The long sides of a robot's load deck need an edge that straps can be hooked to anywhere. Two per robot, 20 a year. Lengths run from the middle, depths inward from the outer face, heights down from the deck plate's underside.

- The straight side is 780 mm long. At each end a corner piece of 30 x 25 mm section turns the edge by 45°.
- Stud fittings to ISO 7166: 19.05 mm head, 9.5 mm neck, 25.4 mm pitch, entering from outside.
- Deck plate: M5 screws from above at ±68, ±204 and ±340 mm, 19 mm deep.
- Two deck beams end behind the inner face at ±215 mm. In each slides a loose tenon, 33 mm wide, which butts on that face and has an M6 thread, 12.5 mm down.
- A light band, 12 mm wide, starts 12 mm deep and reaches 4 mm up into the underside.
- A strap pulls with up to 2 kN.
- Mud and rain; hands touch it.

One constant section can hold both the stud slot and the light band's groove, so the rail is sawn from 6063-T6 profile, 30 x 25 mm like the corner pieces. Both ends are mitred at 22.5°, half of the corner's turn, and stop 0.5 mm short of the corner.

The slot in the outer face is 10.8 mm wide between its 3 mm thick lips, 20.2 mm wide behind them, and 8 mm deep in all. Twenty-nine milled openings of 20 mm, 25.4 mm apart, let the studs in. The groove below is 12.6 mm wide and 4 mm deep.

Six blind M5 threads take the deck plate's screws. At ±215 mm, between two openings, M6 screws go in through the slot; their 10 mm heads just pass it and sit in counterbores. They hold the tenons to the rail, so that a strap's upward pull goes into the beams too, not into the plate's edge alone. The tenons slide in the beams, so an outward pull is left to the deck plate's screws: 2 kN on a single M5, of 14.2 mm², is 141 N/mm² of shear, which a steel screw bears. Water runs out at the front, over the openings' lower edges, which lie 0.1 mm above the slot's floor. Nine 6.6 mm holes through the back, at every third opening, are for hosing out mud: they start 6.8 mm above that floor, and the tenons cover the two at ±228.6 mm, so seven work. Edges are broken for hands, and the rail is anodised.

CAD program (CadQuery, mm):

```python
"""Side lashing rail."""

import math
import cadquery as cq

COUNTERBORE_D = 10.5
DECK_L = 1100
DECK_CUT = 160
DECK_Y = 40
TRACK_W, TRACK_H, TRACK_PITCH, TRACK_HOLE_D, TRACK_SLOT, TRACK_LIP, TRACK_DEPTH = 30, 25, 25.4, 20, 10.8, 3, 8  # airline lashing rail, ISO 7166
TRACK_DRAIN_EVERY = 3
TRACK_SCREW_SUNK = 15
SIDE_TRACK_L = DECK_L - 2 * DECK_CUT
SIDE_TRACK_HOLES = (-340, -204, -68, 68, 204, 340)
TRACK_HOLE_IN = 19
MITRE = 22.5
BAND_IN = 12
BAND_W = 12
BAND_SUNK = 4
SUPPORT_Y = (DECK_Y - 310, DECK_Y + 310)
SUPPORT_PITCH = 190
BEAM_Y = [y + s * SUPPORT_PITCH / 2 for y in SUPPORT_Y for s in (-1, 1)]
MIDDLE_BEAM_Y = BEAM_Y[1:-1]
TENON_X = [y - DECK_Y for y in MIDDLE_BEAM_Y]  # along a side rail
PITCH = {3: 0.5, 4: 0.7, 5: 0.8, 6: 1, 8: 1.25, 10: 1.5}
CLEAR = {3: 3.4, 4: 4.5, 5: 5.5, 6: 6.6, 8: 9, 10: 11}
THREAD_DEPTH = {5: 10, 6: 15, 8: 19}


def tap_form(d):
    """A blind thread, with the tap drill's hole and point under it."""
    core, deep = round(d - PITCH[d], 1) / 2, THREAD_DEPTH[d] + 3.5 * PITCH[d]
    return (
        cq.Workplane("XZ")
        .polyline([(0, 0), (d / 2, 0), (d / 2, -THREAD_DEPTH[d]), (core, -THREAD_DEPTH[d]), (core, -deep), (0, -deep - 0.6 * core)])
        .close()
        .revolve(360, (0, 0, 0), (0, 1, 0))
    )


def tapped(d, places):
    form = tap_form(d).val()
    return cq.Workplane("XY").pushPoints(places).eachpoint(lambda loc: form.moved(loc))


BAND_GROOVE = [(BAND_IN - 0.3, -TRACK_H), (BAND_IN - 0.3, BAND_SUNK - TRACK_H), (BAND_IN + BAND_W + 0.3, BAND_SUNK - TRACK_H), (BAND_IN + BAND_W + 0.3, -TRACK_H)]
T_SLOT = [(0, TRACK_SLOT / 2), (TRACK_LIP, TRACK_SLOT / 2), (TRACK_LIP, TRACK_HOLE_D / 2 + 0.1), (TRACK_DEPTH, TRACK_HOLE_D / 2 + 0.1)]
EDGE_SECTION = [(0, -TRACK_H), *BAND_GROOVE, (TRACK_W, -TRACK_H), (TRACK_W, 0), (0, 0)]
TRACK_SECTION = [*EDGE_SECTION, *((y, z - TRACK_H / 2) for y, z in T_SLOT), *((y, -z - TRACK_H / 2) for y, z in T_SLOT[::-1])]
EDGE_GAP = 0.5


def mitred(section, length):
    """A length of the deck's edge, cut to meet its neighbours."""
    half, run = length / 2 - EDGE_GAP, TRACK_W * math.tan(math.radians(MITRE))
    plan = (
        cq.Workplane("XY")
        .polyline([(-half, 0), (half, 0), (half - run, TRACK_W), (run - half, TRACK_W)])
        .close()
        .extrude(TRACK_H + 1, both=True)
    )
    return cq.Workplane("YZ").polyline(section).close().extrude(half, both=True).intersect(plan)


def scallops(length):
    count = int((length / 2 - 18) / TRACK_PITCH)
    return [k * TRACK_PITCH for k in range(-count, count + 1)]


def in_slot(depth):
    return cq.Workplane("XZ", origin=(0, depth, -TRACK_H / 2))


def drains(length):
    return [x for x in scallops(length) if round(x / TRACK_PITCH) % TRACK_DRAIN_EVERY == 0]


length = SIDE_TRACK_L
screws = SIDE_TRACK_HOLES
horns = TENON_X

result = (
    mitred(TRACK_SECTION, length)
    .copyWorkplane(in_slot(0))
    .pushPoints([(x, 0) for x in scallops(length)])
    .hole(TRACK_HOLE_D, TRACK_LIP)
    .copyWorkplane(in_slot(TRACK_DEPTH))
    .pushPoints([(x, 0) for x in drains(length)])
    .hole(CLEAR[6], TRACK_W)  # for hosing out mud; the tenons cover two of them
    .copyWorkplane(in_slot(TRACK_DEPTH))
    .pushPoints([(x, 0) for x in horns])
    .cboreHole(CLEAR[6], COUNTERBORE_D, TRACK_SCREW_SUNK - TRACK_DEPTH, TRACK_W)
    .cut(tapped(5, [(x, TRACK_HOLE_IN) for x in screws]))
)
```
